- Closes a robot's flat water tank airtight, and hangs the tank under the robot.
- Datum: floor under the robot's middle; x sideways, y rearward, z up.
- Tank: ABS, rim at z 12.2, walls 1.8 mm. Its outline has a 161 mm radius, straight sides at x ±120 and a front at y 43.
- The robot's flat underside is at z 14.
- Rails: ledges with their top at z 12, from x ±126.3 to a web at ±129.3, at y 58 to 68 and 78 to 85. Front stops end at y 53.5. The tank slides in from the rear.
- Rubber stopper at (70, 110): 10.4 mm plug, flange 14.8 mm across and 1.3 mm thick, pull tab reaching 16 mm towards +x. It must stay below z 14, and a fingertip must get under the tab.
- Load: full tank and cloth, 0.28 kg, at 20 g when the robot is set down hard: 55 N.
- 200,000 a year.

Between rim and underside there are 1.8 mm, so the lid is a plain plate of that thickness and the rails use the plate itself. Its sides grow into wings that reach x ±129.1 and lap the ledges by 2.8 mm, with 0.2 mm of play in height.

The full tank's weight lies at about y 98, behind the ledges, so the tank tips: the lid's front edge bears up against the underside at y 43, and the rear ledges carry 55 N x 55 / 38.5 = 79 N, or 39 N each. That acts about 7.8 mm outside the tank, at the wing's rear end. If the wing ended square there, only some 15 mm of its length would help: 304 N mm / 8 mm³ = 38 MPa, beside a sharp inner corner, and ABS yields at about 40 MPa. So each wing has a gusset of the plate's thickness behind it, running at 45° from x ±129.1 at y 85 to the tank's side at y 94. With it 22.6 mm helps, and the stress is 304 N mm / 12.2 mm³ = 25 MPa.

The same ABS as the tank allows ultrasonic welding, which gives an airtight seam without a gasket. A tongue 1.2 mm deep drops inside the walls and centres the lid for it. With the plate flat on the rim, such a seam would melt unevenly and could leak. So the plate's underside has a pointed ridge to melt, 0.4 mm high and 0.8 mm wide, all round above the middle of the tank's wall.

The stopper may not stand proud, so its seat is sunk by the full plate thickness, with a 1.6 mm floor below; the flange ends 0.5 mm under the surface. Beyond it the dish goes 1.8 mm deeper. A fingernail gets under the tab there, and the soft rubber bends up to let the fingertip follow. The plate is moulded from its front edge.

CAD program (CadQuery, mm):

```python
"""Tank lid."""

import math
import cadquery as cq

RIB = 2
FLOOR_Z = 14
TANK_R = 161
TANK_Y = 43
TANK_X = 120
TANK_Z = (3.4, FLOOR_Z)
TANK_WALL = 1.8
RAIL_X = (126.3, 129.3, 131.3)
RAIL_Y = (51.5, 85)
FILLER_AT = (70, 110)


def tank_outline(z, inset=0):
    x, y, r = TANK_X - inset, TANK_Y + inset, TANK_R - inset
    corner = 6 - inset
    side = math.sqrt(r**2 - x**2)
    return (
        cq.Workplane("XY", origin=(0, 0, z))
        .moveTo(corner - x, y)
        .lineTo(x - corner, y)
        .tangentArcPoint((x, y + corner), relative=False)
        .lineTo(x, side)
        .threePointArc((0, r), (-x, side))
        .lineTo(-x, y + corner)
        .tangentArcPoint((corner - x, y), relative=False)
        .close()
    )


FILLER_D = 10
FINGER_DISH = 28


def gussets(z):
    """They run at 45 degrees from the wings' rear ends to the tank's sides; between them the outline lies within the plate."""
    x, y = RAIL_X[1] - 0.2, RAIL_Y[1]
    return (
        cq.Workplane("XY", origin=(0, 0, z))
        .polyline([(-x, y - 4), (x, y - 4), (x, y), (x - 12, y + 12), (12 - x, y + 12), (-x, y)])
        .close()
    )


def wings(z):
    x, y0, y1 = RAIL_X[1] - 0.2, RAIL_Y[0] + RIB + 0.1, RAIL_Y[1]
    return (
        cq.Workplane("XY", origin=(0, (y0 + y1) / 2, z))
        .rect(2 * x, y1 - y0)
        .extrude(TANK_WALL)
        .edges("|Z")
        .fillet(2)
    )


def tongue(z):
    x0, r0 = TANK_X - TANK_WALL - 0.1, TANK_R - TANK_WALL - 0.1
    x1, r1 = TANK_X - TANK_WALL - 1.3, TANK_R - TANK_WALL - 1.3
    y = TANK_Y + 6
    side0, side1 = math.sqrt(r0**2 - x0**2), math.sqrt(r1**2 - x1**2)
    return (
        cq.Workplane("XY", origin=(0, 0, z))
        .moveTo(x0, y)
        .lineTo(x0, side0)
        .threePointArc((0, r0), (-x0, side0))
        .lineTo(-x0, y)
        .lineTo(-x1, y)
        .lineTo(-x1, side1)
        .threePointArc((0, r1), (x1, side1))
        .lineTo(x1, y)
        .close()
        .extrude(-1.2)
    )


def ridge(z):
    height, angle = 0.4, 43
    outer = tank_outline(z, TANK_WALL / 2 - 0.4).extrude(-height, taper=angle)
    tip = TANK_WALL / 2 + 0.4 - height * math.tan(math.radians(angle))
    inner = tank_outline(z - height, tip).extrude(height, taper=angle)
    return outer.cut(inner)


def dish(z, grow, start=0):
    x, y = FILLER_AT
    x0, x1 = x + start, x + FINGER_DISH - FILLER_D / 2 - 3
    width = FILLER_D + 6 + 2 * grow
    return cq.Workplane("XY", origin=((x0 + x1) / 2, y, z)).slot2D(x1 - x0 + width, width)


def make_tank_lid():
    low, high = TANK_Z[1] - TANK_WALL, TANK_Z[1]
    x, y = FILLER_AT
    lid = (
        tank_outline(low, 0.1)
        .extrude(TANK_WALL)
        .union(wings(low))  # its wings run in the rails
        .union(gussets(low).extrude(TANK_WALL))
        .union(tongue(low))  # tongue that locates it for welding
        .union(ridge(low))  # pointed ridge that melts into the tank's rim
    )
    # seat of the plug, and a dish for the finger under its tab
    return (
        lid.union(dish(low, 1.5).extrude(-1.6))
        .union(dish(low - 1.6, 1.5, FILLER_D + 6).extrude(-1.8))
        .cut(dish(high, 0).extrude(-TANK_WALL))
        .cut(dish(low, 0, FILLER_D + 6).extrude(-1.8))
        .cut(cq.Workplane("XY", origin=(x, y, low)).circle(FILLER_D / 2).extrude(-1.6))
    )


result = make_tank_lid()
```
